Needed 400 times a year, this is the pressure housing of a small robot gripper, for air up to 8 bar. Heights count from its underside, which sits on a 40 mm wide head with four M4 screws at x = ±16.5, y = ±15. A 3 mm dowel at x = 26.25, y = -13 stands 3 mm out of the head and sets the housing's angle. From below it takes a flange 33.93 mm across and 4.5 high. Above that a piston for a 32 mm bore, 8.6 high, moves 10 mm; its seal sits 4.6 to 6.7 mm above its lower face, and a raised ring 28 mm across stops it at the top. The top face meets an adapter plate with M5 screws at x = ±23.5, y = ±9 and two 7 mm sleeves on a diagonal. Two M5 fittings, 10 mm across flats, enter one end, and 4 mm magnetic switches must sit near the piston. Inductive switches can instead watch flags on the gripper's sliders; their holders take M3 screws, two in the front at x = -22.75, 4.7 and 14.7 mm up, and one in the end away from the fittings at y = 7.3, 11.6 mm up. It may be 45 mm wide and 28 mm high.

Flange, piston and stroke add up to 23.1 mm, so a blind bore with a 2.4 mm roof gives a block 25.5 mm high. A hollow 0.3 mm deep in the roof lets air past the piston's stop ring. There the roof is 2.1 mm thick and sees 0.75 x 0.8 x 16² / 2.1² = 35 MPa, easy for 6061-T6. The width of 40 mm leaves 4 mm beside the bore.

The block is milled from bar. Bore and flange seat are cut in one set-up, then the bore is honed, hard anodised and polished for the seal. The seat is 4.6 mm deep, 0.1 more than the flange, so the joint to the head closes first.

The ports lie 6.5 mm from top and bottom, and a fitting 11.5 mm across its corners turns freely. Their 1.2 mm passages enter the bore beyond the seal's travel, the upper one on a slant. Two C-slots in the back hold the switches.

The part in build123d (millimetres):

```python
"""Cylinder."""

from math import cos, radians, sin, tan
from build123d import *

PITCH = {2.5: 0.45, 3: 0.5, 4: 0.7, 5: 0.8, 8: 1.25}
DRILL_POINT = 140
DRILL_PAST_TAP = 2  # pitches of core hole under each blind thread
DRILL_PAST_REAM = 0.6
EDGE = 0.3
LEAD_IN, LEAD_IN_ANGLE = 0.5, 30  # where a seal enters a bore
SLIP = 0.03  # play where a dowel slips or a piece turns on it
THICK = 40
CLOCK_AT, CLOCK_L = (26.25, -13), 6  # dowel between head and cylinder
DOWEL_D = 3
DOWEL_PILOT = 2.8
CYL_L, CYL_H, CYL_CORNER = 58.5, 25.5, 1.7
BORE = 32
ROOF, FLANGE_D, FLANGE_H = 2.4, 34, 4.5
FLANGE_SEAT = FLANGE_H + 0.1  # so that the seam closes first; the air holds the flange down on the head
BORE_TOP = CYL_H - ROOF
VENT_D, VENT_X, VENT_DEPTH = 12, 9.5, 0.3  # a hollow in the roof lets the air past the piston's stop ring
NICHE_X, NICHE_Z, NICHE_R = -10.75, 17.6, 1  # a stepped niche in the front
NICHE_STEPS = [(7, 1), (3.5, 3)]  # wide, deep
SLOT_X, SLOT_Y, SLOT_D, SLOT_MOUTH = 10, 17.7, 4.2, 3  # two C-slots in the back for 4 mm magnetic switches
HOLDER_THREAD, HOLDER_SINK = 3, 3.8  # for the holders of inductive switches, which see the sliders' flags
HOLDER_FRONT_X, HOLDER_FRONT_Z, HOLDER_END_Y, HOLDER_END_Z = -22.75, (4.7, 14.7), 7.3, 11.6
HOLDER_DEPTH = 5
BOLT_X = 16.5
BOLT_Y = 15
BOLT_HOLE, BOLT_SEAT_D, BOLT_SEAT_DEPTH = 4.5, 7.5, 4.4  # for ISO 4762 M4
MOUNT_THREAD, MOUNT_X, MOUNT_Y, MOUNT_DEPTH = 5, 23.5, 9, 9  # to the robot's adapter plate
SLEEVE_D = 7
SLEEVE_SEAT = 1.6
PORT_THREAD, PORT_DEPTH = 5, 6  # M5 air ports in the right end (ISO 16030)
PORT_EDGE = 6.5  # a fitting of 10 across flats turns clear of the head, the adapter plate and its neighbour
PORT_Z = (PORT_EDGE, CYL_H - PORT_EDGE)  # close, open
PASSAGE_Z, PASSAGE_RISE, PASSAGE_D = (5.3, 22.3), (0, 20), 1.2  # height and angle at the bore; the passages set the top speed
PASSAGE_L, PASSAGE_PAST = 7, 0.5  # from inside the port to the bore, and on into it
CORNERS = ((1, 1), (-1, 1), (-1, -1), (1, -1))
BOLTS_AT = [(i * BOLT_X, j * BOLT_Y) for i, j in CORNERS]
MOUNTS_AT = [(i * MOUNT_X, j * MOUNT_Y) for i, j in CORNERS]
SLEEVES_AT = MOUNTS_AT[::2]
SLOTS_AT = [(-SLOT_X, SLOT_Y), (SLOT_X, SLOT_Y)]
PASSAGES = [Plane((BORE / 2, 0, z), z_dir=(cos(radians(rise)), 0, -sin(radians(rise)))).offset(PASSAGE_L) for z, rise in zip(PASSAGE_Z, PASSAGE_RISE)]
ON_FLOOR = (Align.CENTER, Align.CENTER, Align.MIN)


def point_of(d):
    """Length of a drill's point."""
    return d / 2 / tan(radians(DRILL_POINT / 2))


def turned(outline):
    """A solid about z from (radius, z) corners."""
    with BuildPart() as solid:
        with BuildSketch(Plane.XZ):
            with BuildLine():
                Polyline(*outline, close=True)
            make_face()
        revolve(axis=Axis.Z)
    return solid.part


def tapped_hole(d, depth, sink=None, flat=False):
    """A countersunk blind thread, down from z = 0, with its core hole."""
    sink, core, drilled = sink or d + 2 * EDGE, d - PITCH[d], depth + DRILL_PAST_TAP * PITCH[d]
    return turned([(0, 0), (sink / 2, 0), (d / 2, (d - sink) / 2), (d / 2, -depth), (core / 2, -depth), (core / 2, -drilled),
                   (0, -drilled - (0 if flat else point_of(core)))])


def dowel_hole(d, depth):
    """A chamfered, reamed blind hole, down from z = 0, with the end of its pilot hole."""
    pilot, drilled = DOWEL_PILOT, depth + DRILL_PAST_REAM
    return turned([(0, 0), (d / 2 + EDGE, 0), (d / 2, -EDGE), (d / 2, -depth), (pilot / 2, -depth), (pilot / 2, -drilled),
                   (0, -drilled - point_of(pilot))])


def seat_hole(d, depth):
    """A chamfered seat with a flat floor, down from z = 0."""
    return turned([(0, 0), (d / 2 + EDGE, 0), (d / 2, -EDGE), (d / 2, -depth), (0, -depth)])


def housing_plan(length, corner):
    with BuildSketch() as plan:
        Rectangle(length, THICK)
        chamfer(plan.vertices(), corner)
    return plan.sketch


lead = LEAD_IN / tan(radians(LEAD_IN_ANGLE))
with BuildPart() as cylinder:
    extrude(housing_plan(CYL_L, CYL_CORNER), CYL_H)
    chamfer(cylinder.edges().filter_by(Plane.XY), EDGE)
    # Blind bore with the flange's seat
    add(turned([(0, 0), (FLANGE_D / 2 + LEAD_IN, 0), (FLANGE_D / 2, lead), (FLANGE_D / 2, FLANGE_SEAT), (BORE / 2 + LEAD_IN, FLANGE_SEAT),
                (BORE / 2, FLANGE_SEAT + lead), (BORE / 2, BORE_TOP), (0, BORE_TOP)]), mode=Mode.SUBTRACT)
    with Locations((VENT_X, 0, BORE_TOP)):
        Cylinder(VENT_D / 2, VENT_DEPTH, align=ON_FLOOR, mode=Mode.SUBTRACT)
    with Locations(Plane.XY.rotated((180, 0, 0)).shift_origin((*CLOCK_AT, 0))):
        add(dowel_hole(DOWEL_D + SLIP, CLOCK_L / 2 + EDGE), mode=Mode.SUBTRACT)
    # Mounting face
    with Locations(*[(x, y, CYL_H) for x, y in BOLTS_AT]):
        CounterBoreHole(BOLT_HOLE / 2, BOLT_SEAT_D / 2, BOLT_SEAT_DEPTH, CYL_H)
    with Locations(*[(x, y, CYL_H) for x, y in MOUNTS_AT]):
        add(tapped_hole(MOUNT_THREAD, MOUNT_DEPTH), mode=Mode.SUBTRACT)
    with Locations(*[(x, y, CYL_H) for x, y in SLEEVES_AT]):
        add(seat_hole(SLEEVE_D + SLIP, SLEEVE_SEAT), mode=Mode.SUBTRACT)
    # Air ports, each with a passage that enters the bore beyond the seal's travel
    with Locations(Plane.YZ.offset(CYL_L / 2)), Locations(*[(0, z) for z in PORT_Z]):
        add(tapped_hole(PORT_THREAD, PORT_DEPTH, flat=True), mode=Mode.SUBTRACT)
    with Locations(*PASSAGES):
        Cylinder(PASSAGE_D / 2, PASSAGE_L + PASSAGE_PAST, align=(Align.CENTER, Align.CENTER, Align.MAX), mode=Mode.SUBTRACT)
    # Niche in the front
    with BuildSketch(Plane.XY.offset(NICHE_Z)), Locations((NICHE_X, -THICK / 2)):
        for width, depth in NICHE_STEPS:
            with Locations((0, depth)):
                RectangleRounded(width, depth + 2 * NICHE_R, NICHE_R, align=(Align.CENTER, Align.MAX))
    extrude(amount=CYL_H, mode=Mode.SUBTRACT)
    # C-slots
    with BuildSketch(), Locations(*SLOTS_AT):
        Circle(SLOT_D / 2)
        Rectangle(SLOT_MOUTH, SLOT_D, align=(Align.CENTER, Align.MIN))
    extrude(amount=CYL_H, mode=Mode.SUBTRACT)
    # Threads for switch holders
    holder = tapped_hole(HOLDER_THREAD, HOLDER_DEPTH, HOLDER_SINK)
    with Locations(Plane.XZ.offset(THICK / 2)), Locations(*[(HOLDER_FRONT_X, z) for z in HOLDER_FRONT_Z]):
        add(holder, mode=Mode.SUBTRACT)
    with Locations(Plane((-CYL_L / 2, HOLDER_END_Y, HOLDER_END_Z), z_dir=(-1, 0, 0))):
        add(holder, mode=Mode.SUBTRACT)

result = cylinder.part
```
